The inside of a delivery robot's bay: guests see it, staff wipe it. Two per robot, 2,000 a year. Datum: deck top z = 0, centreline x = 0, y = 0 at the front of the frame's upright apron, rearward positive.

- Take a box 260 wide, 320 deep, 190 high, and 10 kg on a foam pad, 200 by 180 by 12, lying on the deck. No leaks through the floor.
- Frame: posts at x = ±156, ceiling at z = 263 behind y = 0.
- Apron: M4 threads at x = ±90, z = 284.
- Rear brackets: faces at y = 377.5, 4 mm tapping screws at x = ±110, z = 26.
- The door moves ahead of y = -4.6. Hide its rails and belts, which lie beyond the bay's sides.
- A strip of ten light beams, 27 apart, 8 high, looks down across the mouth at y = 9.5.
- A lamp window, 48 by 20, in the back at z = 210; its board sits 12 behind, on screws 66 apart.
- A separate lip, cemented into the mouth, stands 20 above the floor and keeps spills in.

A one-piece tub has no floor joints to leak or collect dirt, so I mould tub and front mask together in ABS. The draft makes the floor fall 3.8 mm toward the mouth, where the lip stops a spill; 219 mm of height stay open above it. The tub is 305 by 245 mm outside, which fits between the posts and leaves room for the beam strip under the ceiling. Inside it measures 299 by 239 at the mouth. With 0.6 degrees of draft on a core some 367 mm deep, about 291 by 231 remain at the back, still ample for the box. The long corners have a radius of 13 mm at the mouth and 9 mm at the back, and wipe clean.

The mask is 2.5 mm thick and 300 mm high. It curves round the front corners to hide the door's rails and belts, and its face stays 2.1 mm behind the moving door.

The tub stands 6 mm off the deck at its front, on four small toes, and squeezes the foam pad, which carries the load. Two bosses at the back and two holes in the mask fix it.

The beam holes lie across the mould's pull. Ten tiny slides would be absurd, so they are drilled in a jig.

The sprue on the tub's back tapers from 5.5 mm at the wall to 5 mm at its tip, so that it draws out of the cavity. If it widened by that half millimetre toward its tip instead, it would lock there.

The model, in CadQuery:

```python
"""Bay liner. A tub with a curved mask that hides the door drives.

The apron's front, y = 0 in the brief, is y = -217.5 here; x and z are the same.
"""

import math
import cadquery as cq

WALL = 3
DRAFT = 0.6  # degrees
SLOPE = math.tan(math.radians(DRAFT))
HALF_W, HALF_D, CORNER_R = 205, 250, 75
ROOT_R = WALL / 2
SMALL_BOSS = (6.5, 2.3)
LARGE_BOSS = (9, 3.2)
LAMP_WINDOW, LAMP_BOSS_H = (48, 20), 12
BAY_W, BAY_H, BAY_BACK, BAY_R, TUB_WALL, LINER_WALL = 305, 245, 150, 16, 2.9, 2.5
LINER_INSET = 30
LINER_LIFT = 6
MASK_END = -185
MASK_H = 300
MASK_ROOT_R = 1
BAY_PITCH, MASK_SCREW, LINER_BOSS_X, LINER_BOSS_Y, BAY_LAMP_Z = 373, (90, 284), 110, 160, 210
LINER_TOE = (2, 14)
LINER_TOE_PITCH = 60
BARRIER_Y = -208
BEAMS = 10
BEAM_PITCH = 27
BEAM_D = 5
M4_CLEAR = 4.5
UPRIGHT_HOLE = 26
LIGHT_HOLE_X = 33
MASK_Y, TUB_FRONT = LINER_INSET + LINER_WALL - HALF_D, LINER_INSET - HALF_D - 1


def facing_back(y, z):
    """A workplane at (0, y, z) that looks along +y."""
    return cq.Workplane(cq.Plane(origin=(0, y, z), xDir=(1, 0, 0), normal=(0, 1, 0)))


def add_bosses(body, x, y, z, size, height):
    """Add a pair of drafted screw bosses with their faces at y, standing on a wall height below; and cut their holes."""
    outside, hole = size
    places = [(x, 0), (-x, 0)]
    posts = (
        facing_back(y - height - 1, z)
        .pushPoints(places)
        .circle(outside / 2 + (height + 1) * SLOPE)
        .extrude(height + 1, taper=DRAFT)
    )
    pins = (
        cq.Workplane("XZ", origin=(0, y, z))
        .pushPoints(places)
        .circle(hole / 2)
        .extrude(height, taper=0.5 if height > 10 else 0)
    )
    return body.union(posts).cut(pins)


def window(workplane, size, depth, radius=4, taper=2):
    """A tapered plug with rounded corners, along the workplane's normal."""
    outline = cq.Sketch().rect(*size).vertices().fillet(radius)
    return workplane.placeSketch(outline).extrude(depth, taper=taper)


def column(inset, height):
    """The body's outline, set in by inset, from z = 0 up."""
    return (
        cq.Workplane("XY")
        .box(2 * (HALF_W - inset), 2 * (HALF_D - inset), height, centered=(True, True, False))
        .edges("|Z")
        .fillet(CORNER_R - inset)
    )


def wrap(inset, thickness, height, end):
    """A wall across the front and round both corners, back to y = end."""
    front = (
        cq.Workplane("XY", origin=(0, -HALF_D, 0))
        .box(2 * HALF_W, HALF_D + end, height, centered=(True, False, False))
    )
    return column(inset, height).cut(column(inset + thickness, height)).intersect(front)


def tub(inset):
    """The bay as a solid, set in from the liner's outside; z = 0 is its deck."""
    return (
        window(
            facing_back(TUB_FRONT, LINER_LIFT + BAY_H / 2),
            (BAY_W - 2 * inset, BAY_H - 2 * inset),
            BAY_BACK - inset - TUB_FRONT,
            BAY_R - inset,
            DRAFT,
        )
        .faces(">Y")
        .edges()
        .fillet(ROOT_R + TUB_WALL - inset)
    )


drilled = True

liner = (
    tub(0)
    .intersect(column(LINER_INSET + 1, BAY_PITCH))
    .union(wrap(LINER_INSET, LINER_WALL, MASK_H, MASK_END))
)

# the root of the tub, all round, on the back of the mask
liner = liner.edges(
    cq.selectors.BoxSelector(
        (-BAY_W / 2 - 3, MASK_Y - 2, LINER_LIFT - 3),
        (BAY_W / 2 + 3, MASK_Y + 12, LINER_LIFT + BAY_H + 3),
        boundingbox=True,
    )
).fillet(MASK_ROOT_R)

# four toes stand on the deck
toes = cq.Sketch().rarray(LINER_TOE_PITCH, 1, 4, 1).trapezoid(*LINER_TOE, 90 - DRAFT)
liner = liner.union(
    cq.Workplane("XY", origin=(0, MASK_Y - 1 + LINER_TOE[1] / 2, 0))
    .placeSketch(toes)
    .extrude(LINER_LIFT + 1)
)

liner = liner.cut(tub(TUB_WALL))

liner = liner.cut(
    cq.Workplane("XZ", origin=(0, MASK_Y, MASK_SCREW[1]))
    .pushPoints([(MASK_SCREW[0], 0), (-MASK_SCREW[0], 0)])
    .circle(M4_CLEAR / 2)
    .extrude(1.5 * WALL, both=True)
)

liner = liner.cut(
    window(cq.Workplane("XZ", origin=(0, BAY_BACK, BAY_LAMP_Z)), LAMP_WINDOW, WALL + 1)
)
liner = add_bosses(liner, LIGHT_HOLE_X, BAY_BACK + LAMP_BOSS_H, BAY_LAMP_Z, SMALL_BOSS, LAMP_BOSS_H)
liner = add_bosses(liner, LINER_BOSS_X, LINER_BOSS_Y, UPRIGHT_HOLE, LARGE_BOSS, LINER_BOSS_Y - BAY_BACK)

# the sprue narrows toward its tip, to draw out of the cavity
liner = liner.union(
    cq.Workplane(
        obj=cq.Solid.makeCone(
            2.75,
            2.5,
            LAMP_BOSS_H + 1,
            cq.Vector(0, BAY_BACK - 1, LINER_LIFT + BAY_H / 2),
            cq.Vector(0, 1, 0),
        )
    )
)

if drilled:
    # the barrier's beams look down across the bay's mouth
    barrier_seat = cq.Plane(
        origin=(0, TUB_FRONT, LINER_LIFT + BAY_H), xDir=(1, 0, 0), normal=(0, SLOPE, 1)
    )
    liner = liner.cut(
        cq.Workplane(barrier_seat)
        .center(0, BARRIER_Y - TUB_FRONT)
        .rarray(BEAM_PITCH, 1, BEAMS, 1)
        .circle(BEAM_D / 2)
        .extrude(1.5 * WALL, both=True)
    )

result = liner
```
